- A see-through cockpit cover for a toy spacecraft; a child plugs it on and off the deck with under 50 N.
- Deck below: curved, about 37 mm above ground at its peak, with a seat 0.4 mm deep for the cover's rim.
- Deck holes, on the centreline and measured from the nose: at 29 and 85.5 mm. Each is 4.42 mm across the toy and 4.8 mm along it.
- Clear depth below the deck's surface: about 7 mm at the front hole and 3.5 mm at the rear one.
- A solar panel's tray begins 103.6 mm from the nose, and the cover must end before it.
- It should look like a spacecraft: a cockpit with a pointed front and side fins.
- Loads: finger pressure only. Sunlight for weeks.
- 50,000 a year.

With no tool and only 3.5 mm of depth at the rear hole, the grip has to come from two short pegs. Each is a 4.5 mm square with a 2.4 mm square hollow, so its walls can give. The two faces across the toy are crowned by 0.2 mm and are 0.08 mm tight in the hole. Lengthwise there is 0.3 mm of play, which absorbs error in the 56.5 mm spacing. A tapered end 0.9 mm long finds the hole.

The cover is injection moulded in clear orange ABS, UV-stabilised for the window sill. A dome 79 mm long and 35 mm wide and a slim beak in front are hollow, with walls that grow from about 1.4 mm at the rim to 1.75 mm at the crown. Two fins on each side bring the width to about 50 mm; beyond the dome they are solid. The underside follows the deck's curve, so the rim sits in its recess and the parting line is hidden there. The tail ends 99 mm from the nose, clear of the tray.

CAD program (build123d, mm):

```python
"""Canopy."""

from functools import cache
from math import cos, hypot, pi, radians, sin, sqrt, tan
from build123d import *

DRAFT = 1
RIB_DRAFT = 0.5
LEAD = 0.3  # how far a peg's full section reaches past its hole's lower edge
LENGTH, WIDTH = 155, 86
BLUNTNESS = 3.1  # how fast the outline widens from the nose
TAIL_R = 5
SEAM_Z = 13.5
DECK_H, DECK_PEAK_Y, DECK_DROP = 23.5, 60, 6  # above the seam; the deck falls by DECK_DROP to the tail
NOSE_RISE = 14  # how fast the deck rises from the nose
FULL_NOSE, FULL_TAIL = 2.5, 4.1  # fullness of the cross-section: 2 is an ellipse
TAIL_LEAN = 6
RECESS = 0.4
CANOPY_Y, CANOPY_L, CANOPY_W, CANOPY_H, CANOPY_T = 59.5, 79, 35, 6.5, 1.4
CANOPY_POINT = 0.15  # how much blunter its front and sharper its tail are than an ellipse's
BEAK_Y, BEAK_L, BEAK_W, BEAK_H = 31, 43, 11, 5.5
FINS = [(43.5, 23.2), (56.5, 25.2)]  # y, x of the tip
FIN_L, FIN_W, FIN_H = 19, 5.2, 4.2
CANOPY_PEGS = [(29, 33.4), (85.5, 34.6)]  # y, and z of the hole's lower edge
SQUARE = 4.5  # side of a peg
SQUARE_CORE = 2.4
SQUARE_CROWN = 0.2
SQUARE_NOSE, SQUARE_LEAD = 0.9, 0.4  # length of its tapered end, and the lead-in of that end and of the hole
SIDES = (1, -1)


def level(z):
    return Plane.XY.offset(z)


def both_sides(*lefts):
    return [*lefts, *[left.mirror(Plane.YZ) for left in lefts]]


def half_width(y, side=0, nose=0):
    return (WIDTH / 2 - side) * sqrt(1 - ((LENGTH - y) / (LENGTH - nose)) ** BLUNTNESS)


def deck_height(y, inset=0):
    ridge = DECK_H - DECK_DROP * ((y - DECK_PEAK_Y) / (LENGTH - DECK_PEAK_Y)) ** 2
    return (ridge - inset) * sqrt(1 - ((LENGTH - y) / (LENGTH - inset)) ** NOSE_RISE)


def fullness(y):
    return FULL_NOSE + (FULL_TAIL - FULL_NOSE) * y / LENGTH


def deck_z(x, y):
    return SEAM_Z + deck_height(y) * (1 - (abs(x) / half_width(y)) ** fullness(y)) ** (1 / fullness(y))


def stations(nose, count):
    """Places along the hull that lie about evenly on its skin: close together at the nose."""
    bend, run = 14, LENGTH - nose
    last = sqrt(run * (run + 2 * bend))
    return [nose + hypot(bend, 1.5 + (last - 1.5) * (k / (count - 1)) ** 1.25) - bend for k in range(count)]


def arch(y, half, base, high, full):
    """A cross-section at y that stands on z = base and leans in from there by the draft."""
    steps, lean = 16, min(tan(radians(DRAFT)) * high / half, 0.2)
    points = []
    for k in range(steps + 1):
        c, s = cos(pi * k / steps), abs(sin(pi * k / steps))
        r = (abs(c) ** full + s ** full) ** (-1 / full)
        points.append(Vector(half * r * c * (1 - lean * r * s), y, base + high * r * s))
    ends = [Vector(-lean * half, 0, way * high) * (pi / steps) for way in SIDES]
    bow = Edge.make_spline(points, ends, parameters=list(range(steps + 1)), scale=False)
    return Wire([bow, Edge.make_line(points[-1], points[0])])


@cache
def deck_form(inset=0):
    """The body as a smooth solid on the seam, that much under its skin."""
    rows = [(y, half_width(y, inset, inset), SEAM_Z, deck_height(y, inset), fullness(y)) for y in stations(inset, 26)]
    stern = Plane((0, LENGTH - inset - 0.01, SEAM_Z), x_dir=(1, 0, 0), z_dir=(0, cos(radians(TAIL_LEAN)), sin(radians(TAIL_LEAN))))
    with BuildPart() as form:
        add(Solid.make_loft([arch(*row) for row in rows]))
        split(bisect_by=stern, keep=Keep.BOTTOM)
        fillet(form.faces().sort_by(Axis.Y)[-1].edges().sort_by(SortBy.LENGTH)[-1], TAIL_R - inset)
    return form.part


def pod_rows(length, point=0):
    """Places along an oval pod, with how full it is there; point blunts the front and sharpens the tail."""
    turns = [0.08 + (pi - 0.16) * k / 14 for k in range(15)]
    return [(-length / 2 * cos(t), sin(t) ** (1 - point * cos(t))) for t in turns]


def pod(y, length, width, height, point, inset=0):
    """A half oval pod that lies along the deck's middle, that much under its own skin."""
    rows = []
    for dy, full in pod_rows(length - 2 * inset, point):
        half = (width / 2 - inset) * full
        base = deck_z(half, y + dy) - RECESS - 0.5 - inset / 4
        rows.append((y + dy, half, base, deck_z(0, y + dy) - base + (height - inset) * full - RECESS - inset / 4 - 0.6 * (1 - full) * bool(inset), 2))
    return Solid.make_loft([arch(*row) for row in rows])


def fin(y, tip):
    """A left fin: a half oval pod that runs down the deck's shoulder."""
    rows = []
    for dx, full in pod_rows(FIN_L):
        x = tip - FIN_L / 2 + dx
        rows.append((-x, FIN_W / 2 * full, deck_z(x, y) - RECESS - 0.6, 0.8 + FIN_H * full, 2))
    return Solid.make_loft([arch(*row) for row in rows]).moved(Location((0, y, 0), (0, 0, 90)))


def dome(inset=0):
    return pod(CANOPY_Y, CANOPY_L, CANOPY_W, CANOPY_H, CANOPY_POINT, inset)


def beak(inset=0):
    return pod(BEAK_Y, BEAK_L, BEAK_W, BEAK_H, 0, inset)


def canopy_skin():
    with BuildPart() as skin:
        add([dome(), beak(), *both_sides(*[fin(y, tip) for y, tip in FINS])])
    return skin.part


def canopy_peg(y, edge, roof):
    """A hollow square peg with a tapered end; at the top it ends inside the wall of the pod over it."""
    deck, end = deck_z(0, y), edge - LEAD - SQUARE_NOSE
    steps = [(end, -SQUARE_LEAD), (edge - LEAD, 0), (deck - RECESS, 0), (deck + 2 * CANOPY_H, 2 * CANOPY_H * tan(radians(DRAFT)))]
    with BuildPart() as post:
        for z, grow in steps:
            half = SQUARE / 2 + grow
            corner = half - SQUARE_CROWN
            with BuildSketch(level(z)):
                with BuildLine():
                    for side in SIDES:
                        ThreePointArc((side * corner, y - half), (side * half, y), (side * corner, y + half))
                        Line((-corner, y + side * half), (corner, y + side * half))
                make_face()
        loft(ruled=True)
        with BuildSketch(level(end)):
            with Locations((0, y)):
                Rectangle(SQUARE_CORE, SQUARE_CORE)
        extrude(amount=DECK_H, taper=RIB_DRAFT, mode=Mode.SUBTRACT)
        with BuildPart(mode=Mode.SUBTRACT):  # what would stand out of the roof
            with Locations((0, y, deck + 1)):
                Box(2 * SQUARE, 2 * SQUARE, DECK_H, align=(Align.CENTER, Align.CENTER, Align.MIN))
            add(roof, mode=Mode.SUBTRACT)
    return post.part


def canopy_pegs():
    return [canopy_peg(y, edge, roof(CANOPY_T / 2)) for (y, edge), roof in zip(CANOPY_PEGS, (beak, dome))]


def canopy_seat():
    """The deck as the canopy's rim follows it, just clear of the recess."""
    return deck_form(RECESS - 0.05)


with BuildPart() as canopy:
    add(canopy_skin())
    add([dome(CANOPY_T), beak(CANOPY_T)], mode=Mode.SUBTRACT)
    add(canopy_seat(), mode=Mode.SUBTRACT)
    add(canopy_pegs())

result = canopy.part
```
